- A servo's gear train needs 20,000 of these a year. The pinion turns with a brass wheel and drives the next, larger wheel.
- Runs on a 2 mm hardened pin. Datum: the bush face on which it stands. The next gear on the pin starts 3.6 mm up.
- Brass wheel: 1.2 mm thick, standing on the datum. Its hole may be made to suit.
- Driven wheel: 52 teeth, module 0.3, 20 degrees, shift -0.3, axis 9.6 mm away, teeth from 1.6 to 3.3 mm up.
- Torque: 66 mN m at stall, both ways; about 2,700 rpm unloaded.
- Greased and enclosed.

Centres of 9.6 mm at module 0.3 make 64 teeth in all, so this pinion has 12. A shift of +0.3 answers the wheel's -0.3 and just avoids undercut. The root is 3.03 mm across, which leaves a wall of 0.5 mm over the 2.02 mm bore.

At stall the teeth push with 66 / 1.8 = 37 N. The flank pressure is estimated at about 1,400 MPa at worst, still to be tested, so the teeth are case-hardened 16MnCr5.

The pinion is turned and reamed from bar and hobbed through its full 3.6 mm. The lowest 1.2 mm is then a stub of 3.8 mm over the teeth, left soft, which keys into a matching hole in the brass wheel. The step above it stops the wheel. The remaining 2.4 mm of teeth overlap the driven wheel at both sides. A small chamfer starts the stub in its hole.

The part in CadQuery (millimetres):

```python
"""First pinion."""

import math
import cadquery as cq

MESHES = [  # module, pinion teeth, wheel teeth, shift, pinion's outside diameter, backlash
    (0.3, 8, 49, 0.55, 3.25, 0.06),  # the finest hob is module 0.3
    (0.3, 12, 52, 0.3, 4.35, 0.05),
    (0.4, 12, 36, 0.5, 5.9, 0.06),
    (0.5, 10, 33, 0.6, 6.4, 0.04),
]
PINIONS = [(module, teeth, shift, tip) for module, teeth, _, shift, tip, _ in MESHES]
ROOT_ROUND = 0.25  # height of the root's rounding, in modules
GEAR_BORE = 2.02
FIRST_WHEEL_T = 1.2
FIRST_PINION_L = 3.6
BELL_ROOF = 1.5
THIRD_WHEEL_T = 2
STUB_DS = (3.8, 5.1, 5.4)  # each pinion's teeth are turned down and left soft, to key it in its wheel
STUB_LS = (FIRST_WHEEL_T, BELL_ROOF + 0.2, THIRD_WHEEL_T + 0.2)


def root_d(gear):
    module, teeth, shift, _ = gear
    return module * (teeth - 2.5 + 2 * shift)


def flank(gear, angle=20):
    """Radius and half angle of a tooth: over the rounded root, and at the start, middle and tip of the involute."""
    module, teeth, shift, outside = gear
    pressure = math.radians(angle)
    base, root, tip = module * teeth / 2 * math.cos(pressure), root_d(gear) / 2 + ROOT_ROUND * module, outside / 2
    thickness = module * (math.pi / 2 + 2 * shift * math.tan(pressure))

    def half_angle(radius):
        roll = math.acos(min(base / radius, 1))
        return thickness / (module * teeth) + math.tan(pressure) - pressure - math.tan(roll) + roll

    start = max(base, root)
    return [(r, half_angle(r)) for r in (root, start, (start + tip) / 2, tip)]


def polar(radius, angle):
    return radius * math.cos(angle), radius * math.sin(angle)


def gear_outline(gear):
    """Involute teeth, the first of them on +x."""
    _, teeth, _, _ = gear
    root, start, middle, tip = flank(gear)
    pitch = 2 * math.pi / teeth
    outline = cq.Workplane("XY").moveTo(*polar(root[0], -root[1]))
    for k in range(teeth):
        at = k * pitch
        (_, start_1, middle_1, tip_1), (root_2, start_2, middle_2, tip_2) = (
            [polar(r, at + side * a) for r, a in (root, start, middle, tip)] for side in (-1, 1)
        )
        if start[0] > root[0]:
            outline = outline.lineTo(*start_1)
        outline = (
            outline.threePointArc(middle_1, tip_1)
            .threePointArc(polar(tip[0], at), tip_2)
            .threePointArc(middle_2, start_2)
        )
        if start[0] > root[0]:
            outline = outline.lineTo(*root_2)
        outline = outline.threePointArc(polar(root_d(gear) / 2, at + pitch / 2), polar(root[0], at + pitch - root[1]))
    return outline.close()


stage = 0
length = FIRST_PINION_L

gear = PINIONS[stage + 1]
stub, tip = STUB_DS[stage] / 2, gear[3] / 2 + 0.1
turned_down = (
    cq.Workplane("XZ")
    .polyline([(stub - 0.2, 0), (tip, 0), (tip, STUB_LS[stage]), (stub, STUB_LS[stage]), (stub, 0.2)])
    .close()
    .revolve(360, (0, 0), (0, 1))
)
bore = cq.Workplane("XY").circle(GEAR_BORE / 2).extrude(length)

result = gear_outline(gear).extrude(length).cut(turned_down).cut(bore)
```
